The shaft joins a length-measuring wheel to its encoder, so that both turn as one while copper tube rolls over the wheel. Taking the wheel's mid-plane as zero and measuring backward, the wheel has a 10 mm bore from -7 to 14 mm and is clamped from the front by a washer and an M6 screw; two 6800 bearings (10 x 19 x 5) sit in a block at 16 to 21 and 27 to 32 mm, and the encoder's coupling, with a 6 mm bore, begins at 38 mm. Tube is pressed on the wheel with 47 N at zero, always from above, at up to 400 rpm and 27 million turns a year; it is dry indoors, the wheel must come off for replacement, and 120 shafts are made yearly.

Everything on this shaft follows one axis, so it is turned from C45, from both ends, in steps that let each neighbour go on from its own side.

The wheel's seat is 9.98 mm, a sliding fit, so a worn wheel comes off. It ends 0.5 mm inside the wheel's face, and the M6 screw in the shaft's end therefore clamps the wheel against a 12.5 mm collar. The collar's other side stops the front bearing and touches only its inner ring.

The bearing seat is 10.01 mm. The load stays above while the shaft turns, and a loose inner ring would creep. Behind the seat, a groove for a circlip holds the rear ring, and the next step is 9.99 mm so that the bearings slide over it before they are pressed on.

The tail is 6 mm thick and reaches 8 mm into the coupling. At the front bearing the tube bends the shaft with 47 x 18.5 = 870 N mm, or 9 MPa, low enough for endless turning.

The model, in OpenSCAD:

```openscad
// Wheel shaft.

$fn = 96;

PLAY = 0.1;  // slides
RUN = 0.04;  // shafts in bushes and hubs
K5 = 0.01;   // ISO 286 shafts: tight, sliding
G6 = -0.01;
LEAD_IN = 0.5;
PITCH = 1;  // M6
GAUGE_Y = [16, 32];
WHEEL_W = 14;
WHEEL_BEARING = [10, 19, 5];  // 6800, ISO 15: bore, outside, width
WHEEL_THREAD = 11;
WHEEL_HUB_Y = 14;
WHEEL_CIRCLIP = [9.6, 12.8, 1];
ENCODER_SHAFT = 6;
COUPLING_Y = [38, 60];

d = WHEEL_BEARING[0];
nose = LEAD_IN - WHEEL_W / 2;
groove = WHEEL_CIRCLIP[0];
clip = WHEEL_CIRCLIP[2];
eps = 0.01;

function tap_drill(size, pitch) = ceil(10 * (size - pitch) - 0.1) / 10;

// Tapped to a depth; the core is drilled two pitches further.
// A thread is drawn at its major diameter.
module blind_thread(size, depth, pitch) {
    translate([0, 0, -eps]) {
        cylinder(d = size, h = depth + eps);
        cylinder(d = tap_drill(size, pitch), h = depth + 2 * pitch + eps);
    }
}

// A stepped round along Z from start; each step is [diameter, end]. The ends are chamfered.
module turned(start, steps, edge = LEAD_IN) {
    n = len(steps) - 1;
    first = steps[0][0] / 2;
    last = steps[n][0] / 2;
    end = steps[n][1];
    outside = [
        for (i = [0 : n]) each [
            if (i > 0) [steps[i][0] / 2, steps[i - 1][1]],
            if (i < n) [steps[i][0] / 2, steps[i][1]]
        ]
    ];
    rotate_extrude()
        polygon(concat(
            [[0, start], [first - edge, start], [first, start + edge]],
            outside,
            [[last, end - edge], [last - edge, end], [0, end]]
        ));
}

difference() {
    turned(nose, [
        [d - RUN / 2, WHEEL_HUB_Y],
        [12.5, GAUGE_Y[0]],
        [d + K5, GAUGE_Y[1]],
        [groove, GAUGE_Y[1] + clip + PLAY],
        [d + G6, GAUGE_Y[1] + 4],
        [ENCODER_SHAFT, COUPLING_Y[0] + 8]
    ]);
    translate([0, 0, nose])
        blind_thread(6, WHEEL_THREAD, PITCH);
}
```
